A control cabinet stands in the front of a tube frame, and the bare tubes round it need a tidy, splash-shedding cover. The datum is the cabinet's lower left corner; x is right and y is up.

- Cabinet: 775 × 800 mm, standing through the cover.
- Left post: its outer side is at x = −125. Right post: its far side is at x = 835. Both are flush in front.
- Top rail: flush with the posts in front, from y = 815 up. It runs on to the right, past the right post.
- Roller bracket: welded to the right post's far side from y = 320 to 560, starting 18 mm behind the post's front.
- Roof skirt: its lower edge is at y = 853.
- Lifting lug: fills the upper left corner, from y = 805 up and about 80 mm in from the left post's outer side.
- M5 threads in the posts: x = −95 and 805, at y = 30, 165, 485 and 770.
- M5 threads in the top rail: y = 833, at x = −5, 275, 365, 435, 535 and 805.
- A separate panel closes the front below y = 0.
- Outdoors; 60 a year.

Three strips would leave two joints for water to enter, so I cut one piece shaped like an upturned U from 2 mm DC01. The blank's middle is an offcut, but there are no seams to weld or line up.

The inner edge clears the cabinet by 2 mm at both sides and the top. The upper edge stops 2 mm below the roof skirt. That leaves a top bar only 49 mm high, so it gets six screws of its own.

The outer edges fold back round the posts, with an 18 mm flange on the left and 12 mm on the right. They hide the cut edges and stiffen the two legs. With its bend the right fold reaches 14 mm back, 4 mm short of the roller bracket, and it ends at y = 807, 8 mm below the top rail. The folds are 962 mm apart inside, which leaves 1 mm at each post. At 960 mm, exactly the width over the posts, the cover would jam once both are painted. The upper left corner is notched to go round the lifting lug, and the left fold ends there. All fourteen holes are 5.5 mm, cut with the outline before folding and powder coating.

The part in FreeCAD (millimetres):

```python
"""Surround. The cabinet's lower left corner is at x = -875, y = 885; z points out to the front, and the sheet's back lies on z = 0."""

import math

import FreeCAD as App
import Part
from FreeCAD import Vector

CLEARANCE = {3: 3.4, 4: 4.5, 5: 5.5, 6: 6.6, 8: 9, 10: 11, 12: 13.5, 16: 17.5}
WIDTH = 2000
TOP_Z = 1760
TUBE = 60
HEADER_Z = TOP_Z - TUBE
DIVIDER_X = -70
BAY_X, PLANT_X = DIVIDER_X + TUBE / 2, DIVIDER_X - TUBE / 2
LUG_Z = 1690
LUG_LEG = 72
PANEL_T = 2
ROOF_SKIRT = 22
FOLD_PLAY = 1  # between each fold and its post, for paint and bending
CAB_W = 775
CAB_H = 800
CAB_Z = 885
CAB_X = PLANT_X - CAB_W / 2

SURROUND_TOP = TOP_Z - ROOF_SKIRT - 2
SURROUND_SEATS = [
    *(Vector(x, z, PANEL_T) for x in (TUBE / 2 - WIDTH / 2, DIVIDER_X) for z in (915, 1050, 1370, 1655)),
    *(Vector(x, HEADER_Z + 18, PANEL_T) for x in (-880, -600, -510, -440, -340, DIVIDER_X)),
]


def prism(points, t):
    """An outline of straight lines, extruded."""
    corners = [Vector(x, y, 0) for x, y in points]
    return Part.Face(Part.makePolygon(corners + corners[:1])).extrude(Vector(0, 0, t))


def holes(seats, d, depth):
    """Holes under seats."""
    return [Part.makeCylinder(d / 2, depth, seat, Vector(0, 0, -1)) for seat in seats]


def flange(x, side, bottom, top, length, t):
    """Bends a flange to the back from the sheet's upright edge at x, between the heights bottom and top.
    side: -1 for a left edge, 1 for a right edge. length: the straight part, beyond the bend."""
    r = t
    s = math.sin(math.radians(45))

    def at(out, z):
        return Vector(x + side * out, bottom, z)

    section = Part.Wire([
        Part.Arc(at(0, t), at((r + t) * s, (r + t) * s - r), at(r + t, -r)).toShape(),
        Part.LineSegment(at(r + t, -r), at(r + t, -r - length)).toShape(),
        Part.LineSegment(at(r + t, -r - length), at(r, -r - length)).toShape(),
        Part.LineSegment(at(r, -r - length), at(r, -r)).toShape(),
        Part.Arc(at(r, -r), at(r * s, r * s - r), at(0, 0)).toShape(),
        Part.LineSegment(at(0, 0), at(0, t)).toShape(),
    ])
    return Part.Face(section).extrude(Vector(0, top - bottom, 0))


t, left, right = PANEL_T, PANEL_T - WIDTH / 2 - FOLD_PLAY, BAY_X - PANEL_T + FOLD_PLAY
a, b, head, notch = CAB_X - CAB_W / 2 - 2, PLANT_X + 2, CAB_Z + CAB_H + 2, LUG_Z - 8
sheet = prism([
    (left, CAB_Z), (a, CAB_Z), (a, head), (b, head), (b, CAB_Z), (right, CAB_Z), (right, SURROUND_TOP),
    (left + LUG_LEG + 14, SURROUND_TOP), (left + LUG_LEG + 14, notch), (left, notch),
], t)
sheet = sheet.multiFuse([
    flange(left, -1, CAB_Z, notch, 18, t),
    flange(right, 1, CAB_Z, HEADER_Z - 8, 12, t),
]).removeSplitter()
sheet = sheet.cut(holes(SURROUND_SEATS, CLEARANCE[5], t))

result = sheet
Part.show(result)
```
